A small robot looks ahead and behind with a pair of ultrasonic transducers at each end. This part hangs them from the deck. Datum: the deck's end edge, its underside and the centre line.

Two M3 screws come down through the deck 10 mm inside the edge, 42 mm apart. The transducers' mounting face must be upright, 20 mm outside the edge. Their centres are 35.5 mm apart and 17.7 mm below the deck. Each has a 16.6 mm body whose clips snap behind a 2.3 mm panel with a 17 mm hole. A rib, 2 mm wide and 1 mm high, points down to stop it turning.

Behind them stands a 58 mm wide circuit board on M2.5 posts, 37 mm apart and 41.2 mm below the deck. Nothing may hang lower than 56 mm below the deck.

Students will push and lean on it with 100 N. We build 1,000 a year.

One right-angle fold joins the screws to the upright face, so this is a lasered 5052-H32 blank with a single bend. The clips settle the gauge: 2.28 mm. The bend radius is 2.3 mm.

The flange is 37 mm long and laps 17 mm under the deck, 7 mm past the screws. The face is 62 mm wide, 2 mm more than the board at each side, and 51.7 mm deep. That covers the board's posts and stays above the lower limit.

The weakest line runs across the two 17 mm holes, where 28 mm of width remains. A 100 N push at the bottom edge acts 34 mm below it: 3.4 N m on 24 mm³, or 140 MPa. That is below the sheet's yield, but not by much, so I wouldn't narrow it.

Each hole has a 2.3 mm wide notch below for the transducer's rib. Between the post holes is a 28 x 6 mm slot. Free corners are rounded to 2 mm.

CAD program (build123d, mm):

```python
"""Short sensor bracket.

Origin on the outer corner of the bend, on the centre line: level with the deck's underside and 20 mm outside its end edge.
The flange runs to +y under the deck, the face hangs down to -z. CLEARANCE, DECK_TOP, EYE_Z, SLOT_Z and POST_Z are heights above the floor.
"""

import math
from build123d import *

LENGTH = 310
CLEARANCE = 30
GAUGE, BEND_R = 2.28, 2.3  # 5052-H32 sheet; BEND_R is the radius inside the bend
M25_CLEAR = 2.9
M3_CLEAR = 3.4
DECK_L = 260
DECK_TOP = 84
DECK_UNDER = DECK_TOP - GAUGE
ARM_W, ARM_CORNER, ARM_SCREWS, ARM_SCREW_IN, ARM_LAP = 62, 2, 42, 10, 17
EYE_PITCH = 35.5
EYE_Z = 64
EYE_PROUD = 5
EYE_HOLE = 17
KEY_W = 2
KEY_H = 1
KEY_PLAY = 0.3
END_FACE = LENGTH / 2 - EYE_PROUD
SLOT_L, SLOT_W, SLOT_Z = 28, 6, 42.5
POST_PITCH = 37
POST_Z = 40.5


def row(count, pitch):
    return [(k - (count - 1) / 2) * pitch for k in range(count)]


def angle_section(plane, along, up, t, r):
    """Section of an angle with its outer corner at the origin; the legs' lengths carry their signs."""
    u, v = math.copysign(t, along), math.copysign(t, up)
    with BuildSketch(plane) as section:
        with BuildLine():
            FilletPolyline((along, 0), (0, 0), (0, up), radius=r + t)
            FilletPolyline((along, v), (u, v), (u, up), radius=r)
            Line((along, 0), (along, v))
            Line((0, up), (u, up))
        make_face()
    return section.sketch


reach = END_FACE - DECK_L / 2

with BuildPart() as bracket:
    extrude(angle_section(Plane.YZ, reach + ARM_LAP, CLEARANCE - DECK_UNDER, GAUGE, BEND_R), amount=ARM_W / 2, both=True)
    fillet(bracket.edges().filter_by(Axis.Y).group_by(Axis.Z)[0] + bracket.edges().filter_by(Axis.Z).group_by(Axis.Y)[-1], ARM_CORNER)
    with BuildSketch():
        with Locations(*[(x, reach + ARM_SCREW_IN) for x in row(2, ARM_SCREWS)]):
            Circle(M3_CLEAR / 2)
    extrude(amount=-GAUGE, mode=Mode.SUBTRACT)
    with BuildSketch(Plane.XZ):
        with Locations(*[(x, EYE_Z - DECK_UNDER) for x in row(2, EYE_PITCH)]):
            Circle(EYE_HOLE / 2)
            Rectangle(KEY_W + KEY_PLAY, EYE_HOLE / 2 + KEY_H, align=(Align.CENTER, Align.MAX))
        with Locations(*[(x, POST_Z - DECK_UNDER) for x in row(2, POST_PITCH)]):
            Circle(M25_CLEAR / 2)
        with Locations((0, SLOT_Z - DECK_UNDER)):
            RectangleRounded(SLOT_L, SLOT_W, ARM_CORNER)
    extrude(amount=-GAUGE, mode=Mode.SUBTRACT)

result = bracket.part
```
